A gearbox output shaft is split in two, because a loose gear runs on the steel pin that joins the halves. This is the inboard half; 10,000 a year.

All positions are along the axis from the housing's joint, inboard positive, in mm.
- Housing wall: ABS, from 8.0 to 9.4, with a 7.0 bore as the bearing, 1.1 long past its lead-in.
- Steel pin: 2.0 across, ending at 13, with straight knurls 2.12 across over its last 5. It must hold without glue.
- Loose gear: its face lies at 1.2 and needs an end stop with 0.15 play.
- A gear disc of radius 7 turns 11.15 away from this axis, between 2.65 and 4.2.

The bearing takes 21 N sideways when someone leans on the robot. Normal speed is 175 rpm, with grease applied once at assembly.

Acetal slides well on ABS and is stiff enough to grip a knurled pin, so one moulding serves as journal, thrust face and pin holder.

The journal is 6.8 across and leaves 0.2 in the bore. Over the bore's 1.1 length, 21 N gives 2.8 MPa. An 8.4 collar stands 0.15 inside the wall and stops the shaft from moving inboard. From the collar a 4.6 sleeve runs back to 1.35 and locates the loose gear; it passes the neighbouring disc with 1.85 to spare.

The pin is gripped only over its last 6 mm, from 7 to 13, in a 1.98 bore. That seat runs right through the journal, so the side load reaches the pin where it is held. Nearer the gear the bore opens by 0.4 or more, which makes the pin easy to start. A step to a narrower core hole stops it at 13. The inboard tip has two flats, 3.7 apart on 5.4.

CAD program (build123d, mm):

```python
"""Shaft end. The inboard end of the output shaft; its sleeve carries the end thrust of the loose gear on the pin."""

import math
from build123d import *

box_depth = 9.4
box_floor = 1.4
box_draft = 0.6
journal_d = 6.8
shoulder_z = 11.5
shaft_d = 5.4
shaft_flats = 3.7
shaft_end = 18.6
gear_pin_d = 2
pin_press = 0.02
output_pin_length = 26
shaft_core_d = 1.36
pin_seat = 6
second_z = -1.2
end_play = 0.15
inner_z = box_depth - box_floor


def slope(degrees):
    return math.tan(math.radians(degrees))


def post(x, y, d, z0, z1, draft=box_draft):
    """A round boss or core pin that is d across at z0 and narrows toward z1."""
    small = d / 2 - abs(z1 - z0) * slope(draft)
    with BuildPart() as part:
        with BuildSketch(Plane.XZ):
            Polygon((0, z0), (d / 2, z0), (small, z1), (0, z1), align=None)
        revolve(axis=Axis.Z)
    return Pos(x, y) * part.part


def turned(profile):
    """A solid of revolution about Z from its (r, z) corners."""
    with BuildPart() as part:
        with BuildSketch(Plane.XZ):
            Polygon(*profile, align=None)
        revolve(axis=Axis.Z)
    return part.part


def flatted(d, flats):
    with BuildSketch() as section:
        Circle(d / 2)
        Rectangle(flats, d, mode=Mode.INTERSECT)
    return section.sketch


def shaft_stub():
    """Thrust collar, journal and the flatted end of the 5.4 mm shaft."""
    with BuildPart() as part:
        add(turned([(0, inner_z - 1), (4.2, inner_z - 1), (4.2, inner_z - end_play), (journal_d / 2, inner_z - end_play), (journal_d / 2 - 0.035, shoulder_z - 0.3), (journal_d / 2 - 0.3, shoulder_z), (0, shoulder_z)]))
        extrude(Pos(0, 0, shoulder_z) * flatted(shaft_d, shaft_flats), shaft_end - shoulder_z, taper=box_draft)
        chamfer(part.faces().sort_by(Axis.Z)[-1].edges(), 0.3)
    return part.part


def shaft_bore(z0):
    """Grips the steel pin, which stops on the step to a narrower core hole."""
    r, stop = (gear_pin_d - pin_press) / 2, output_pin_length / 2
    clear = r + 0.2
    mouth = clear + (stop - pin_seat - z0) * slope(box_draft)
    return turned([(0, z0), (mouth, z0), (clear, stop - pin_seat - 0.3), (r, stop - pin_seat), (r, stop), (0.75, stop), (shaft_core_d / 2, shaft_end), (0, shaft_end)])


start = -second_z + end_play
with BuildPart() as part:
    add(shaft_stub())
    add(post(0, 0, 4.6, inner_z - 1, start, 1))
    add(shaft_bore(start), mode=Mode.SUBTRACT)

result = part.part
```
